Please design the smooth belly behind the brush of a floor robot that slides over door sills. All sizes in mm from the floor under the robot's centre: x left, y rearward, z up.

The chassis is flat at z 10 out to radius 152, then rises. Its brush opening ends at y 20.5. Wheel arms swing down through openings from x ±102.6 outward, as far back as y 63. Four bosses with 1.7 pilot holes stand at x/y -22/38, 92/39, 97/104 and -90/108, each in a recess 8.3 across that reaches up to z 12.8. Screwdrivers must still reach two 8.4 wells at ±111/93.

Stay above z 7. Both mouldings shrink by slightly different amounts. We build 300,000 robots a year.

A flat plate with little load needs no more than ABS; I take the flame-retardant grade, as it is part of the outer shell. It is moulded 1.6 mm thick, so its underside lies at z 8.4, well above the limit.

The plate starts at y 21.5 and runs out to radius 156. Its outline leans 30 degrees from the vertical, which helps the front edge onto a sill. Cut-outs from x ±102.4 outward, back to y 64, clear the wheel arms, and two 8.6 mm holes leave the screw wells open.

Four cups rise into the chassis's recesses and sink the screw heads. The farthest screws are 195 mm apart, so a difference in shrinkage of 0.15% moves them 0.29 mm. Cups of 7.4 in recesses of 8.3, and 2.8 mm holes round 2.2 mm screws, take that up.

CAD program (build123d, mm):

```python
"""Rear bottom cover."""

from math import radians, tan
from build123d import *

R = 165
FLOOR = 10
DRAFT = 0.5
COVER_POSTS = [(side * x, y) for x, y in ((71, -119), (117, -73), (111, 93)) for side in (1, -1)]
BELLY_T, REAR_BELLY_T = 2.8, 1.6  # rise of the cups into the chassis's recesses; thickness of the plate
BELLY_CUP = 7.4
BELLY_SEAT = 11
BELLY_CLEAR = 2.8
REAR_BELLY_SCREWS = [(-22, 38), (92, 39), (97, 104), (-90, 108)]
AXLE_Y = 5
DECK_OPENING = (-98.6, 97.6, -35.5, 20.5)


def circles(diameter, points=((0, 0),)):
    with BuildSketch() as sketch:
        with Locations(*points):
            Circle(diameter / 2)
    return sketch.sketch


def polygon(points, radius=0, grow=0):
    """Corners may carry their own radius as a third number; grow moves every side outward."""
    with BuildSketch() as sketch:
        corners = [point[:2] for point in points]
        area = sum(a[0] * b[1] - a[1] * b[0] for a, b in zip(corners, corners[1:] + corners[:1]))
        Polygon(*(corners if area > 0 else corners[::-1]), align=None)
        if grow:
            offset(amount=grow, kind=Kind.INTERSECTION)
        for point in points:
            if (round_off := point[2] if len(point) > 2 else radius) > 0:
                fillet(sketch.vertices().sort_by_distance((*point[:2], 0))[0], round_off)
    return sketch.sketch


def rect(x0, x1, y0, y1, radius=0):
    return polygon([(x0, y0), (x1, y0), (x1, y1), (x0, y1)], radius)


def drafted(sketches, start, end, draft=DRAFT, on=Plane.XY):
    """Solids that stand on the sketches at start, and narrow by the draft toward end."""
    solids = []
    for sketch in sketches if isinstance(sketches, list) else [sketches]:
        for face in sketch.faces():
            face = face if face.normal_at().Z > 0 else -face
            height, rim = abs(end - start), face.edges()
            if draft and len(rim) == 1:
                solid = Solid.make_cone(rim[0].radius, rim[0].radius - height * tan(radians(draft)), height, Plane(rim[0].arc_center))
            else:
                solid = Solid.extrude_taper(face, (0, 0, height), draft) if draft else Solid.extrude(face, (0, 0, height))
            solid = solid if end > start else solid.mirror(Plane.XY)
            solids.append(solid.moved(on.location * Pos(Z=start)))
    return solids


def pad(sketches, start, end, draft=DRAFT, on=Plane.XY):
    add(drafted(sketches, start, end, draft, on))


def pocket(sketches, start, end, draft=DRAFT, on=Plane.XY):
    add(drafted(sketches, start, end, draft, on), mode=Mode.SUBTRACT)


def holes(diameter, points, start, end, on=Plane.XY):
    pocket(circles(diameter, points), start, end, 0, on)


MODULE = Pos(0, AXLE_Y)


def belly(outline, screws, thickness):
    """A bottom cover with its screw cups"""
    low = FLOOR - thickness
    with BuildPart() as part:
        pad(outline, FLOOR, low, 30)
        pad(circles(BELLY_CUP, screws), FLOOR, FLOOR + BELLY_T, 0)
        pocket(circles(5, screws), low, BELLY_SEAT, 0)
        holes(BELLY_CLEAR, screws, low, FLOOR + BELLY_T)
        holes(8.6, COVER_POSTS, low, FLOOR)
    return part.part


with BuildPart() as part:
    add(belly(circles(2 * 156) & rect(-R, R, DECK_OPENING[3] + 1, R), REAR_BELLY_SCREWS, REAR_BELLY_T))
    pocket([MODULE * rect(*sorted((side * 102.4, side * R)), 0, 59, 3) for side in (1, -1)], FLOOR - REAR_BELLY_T, FLOOR, 0)

result = part.part
```
